Please design the sliding jaw of a three-jaw gripper; 6,000 a year.

Datum: the gripper's axis and the slot's floor. The radial T-slot, in anodised aluminium, has a foot 10 wide and 4.5 high under a neck 6 wide and 3 high. It ends 18 mm from the axis. The middle 6 mm of its floor's width is cut away, which leaves a ledge 2 mm wide on each side. Each jaw has a 120° sector to itself. A cover ahead leaves an opening 6.5 wide from 5.6 mm outward.

A wedge drives the jaw through a T-rib: head 5.8 wide and 1.5 thick, on a web 3 wide on its inner side. The rib leans inward at 40° to the axis as it rises. Its inner face is 7.3 mm from the axis at floor level when closed. Beside the web, 3 mm square to the ramp is free. The jaw moves 3.25 mm outward.

Fingers sit 3 mm above the slot's top, on two M3 screws 7 mm apart radially and a 2 mm key midway. Load: 54 N radial, 25 mm above that seat. Greased.

Tilt governs this part: 54 N acts some 33 mm above the middle of the foot. The foot is therefore longer than the neck. It starts 3.2 mm from the axis and runs to 18 mm, so over 10 mm stays guided when the jaw is open. The neck starts at 6 mm, clear of the cover. A 0.5 mm chamfer on the foot's inner end keeps it off the wedge.

Foot height and neck width are each 0.06 mm under the slot. The foot's sides have 0.1 mm each and don't guide. A relief of 0.3 mm at the neck's root gives the grinding wheel room to run out.

The T-groove, 6.2 mm wide with a 3.4 mm neck, follows the 40° ramp with 0.05 mm of play on each face, so the rib both pulls and pushes.

The top has a 2 by 2 mm keyway and two M3 holes tapped 4.5 mm deep. I mill it from 16MnCr5, then case-harden foot and neck, with the two threads masked, and grind the slides, because ramp and slides rub under load.

CAD program (build123d, mm):

```python
"""Jaw, closed: Z is the gripper's axis, X runs outward along the slot, and z = 0 is the jaw's underside, 0.03 above the slot's floor."""

import math
from build123d import *

LEAD_IN = 0.3
EDGE = 0.2
M3 = 3
M3_DRILL = 2.5
DRILL_POINT = 140
SLOT_W = 6
TEE_W, TEE_H, TEE_LIP = 10, 4.5, 3
JAW_IN, JAW_L = 6, 12  # closed
JAW_PROUD = 3
SLIDE_PLAY = 0.06  # the body's coat takes 0.02 of it; slots and ramps are greased
JAW_W = SLOT_W - SLIDE_PLAY
FOOT_W = TEE_W - 0.2
FOOT_H = TEE_H - SLIDE_PLAY
FOOT_IN, FOOT_LEAD = 3.2, 0.5  # the foot runs on under the cover, so that over 10 of it are guided when the jaw is open
JAW_H = TEE_H + TEE_LIP + JAW_PROUD - SLIDE_PLAY / 2
JAW_MID = JAW_IN + JAW_L / 2
KEYWAY_W, KEYWAY_DEEP = 2, 2
ROOT_RELIEF_H, ROOT_RELIEF = 0.6, 0.3  # for the wheel, where the neck meets the foot
FINGER_PITCH = 7
FINGER_TAP, FINGER_DRILL = 4.5, 5.7
RAMP = 40  # to the axis
RAMP_R = 7.3  # where a rib's inner face meets the underside of its closed jaw
RIB_T = 1.5
RAMP_PLAY = 0.05  # on each ramp
GROOVE_TEE_W, GROOVE_NECK_W = 6.2, 3.4
UP = (Align.CENTER, Align.CENTER, Align.MIN)
DOWN = (Align.CENTER, Align.CENTER, Align.MAX)
OUTWARD = (Align.MIN, Align.CENTER)


def tan(degrees):
    return math.tan(math.radians(degrees))


def polar(r, degrees):
    return r * math.cos(math.radians(degrees)), r * math.sin(math.radians(degrees))


def section(points):
    """Half a section, as (radius, height), to revolve about Z."""
    with BuildSketch(Plane.XZ) as half:
        Polygon(*points, align=None)
    return half.sketch


def blind_hole(d, drill, depth, drill_depth):
    """A tapped or reamed hole under z = 0."""
    with BuildPart() as hole:
        revolve(section([(0, 0), (d / 2, 0), (d / 2, -depth), (drill / 2, -depth), (drill / 2, -drill_depth),
                         (0, -drill_depth - drill / 2 / tan(DRILL_POINT / 2))]), Axis.Z)
    return hole.part


def ramp_plane(foot):
    """Square to the ramps: x across the jaw, y outward from the rib's inner face. foot: the height of the jaw's underside."""
    out, back = polar(1, 90 - RAMP)
    return Plane(origin=(RAMP_R, 0, foot), x_dir=(0, 1, 0), z_dir=(out, 0, -back))


with BuildPart() as jaw:
    with BuildSketch():  # foot
        with Locations((FOOT_IN, 0)):
            Rectangle(JAW_IN + JAW_L - FOOT_IN, FOOT_W, align=OUTWARD)
    extrude(amount=FOOT_H)
    chamfer(jaw.faces().sort_by(Axis.X)[0].edges(), FOOT_LEAD)
    chamfer(jaw.edges().filter_by(Axis.X), EDGE)
    with BuildSketch(Plane.XY.offset(FOOT_H)) as neck:  # neck, up to the finger's seat
        with Locations((JAW_MID, 0)):
            Rectangle(JAW_L, JAW_W)
        chamfer(neck.vertices().group_by(Axis.X)[0], LEAD_IN)
    extrude(amount=JAW_H - FOOT_H)
    with Locations((JAW_MID, 0, FOOT_H)), GridLocations(0, JAW_W, 1, 2):
        Box(JAW_L, 2 * ROOT_RELIEF, ROOT_RELIEF_H, align=UP, mode=Mode.SUBTRACT)
    with Locations((JAW_MID, 0, JAW_H)):  # keyway and screws for the finger
        Box(KEYWAY_W, FOOT_W, KEYWAY_DEEP, align=DOWN, mode=Mode.SUBTRACT)
        with GridLocations(FINGER_PITCH, 0, 2, 1):
            add(blind_hole(M3, M3_DRILL, FINGER_TAP, FINGER_DRILL), mode=Mode.SUBTRACT)
    with BuildSketch(ramp_plane(0)):  # T-groove, between the flanks that bear on the body's ledges
        with Locations((0, RIB_T / 2)):
            Rectangle(GROOVE_TEE_W, RIB_T + 2 * RAMP_PLAY)
        Rectangle(GROOVE_NECK_W, JAW_L, align=(Align.CENTER, Align.MAX))
    extrude(amount=JAW_L, both=True, mode=Mode.SUBTRACT)

result = jaw.part
```
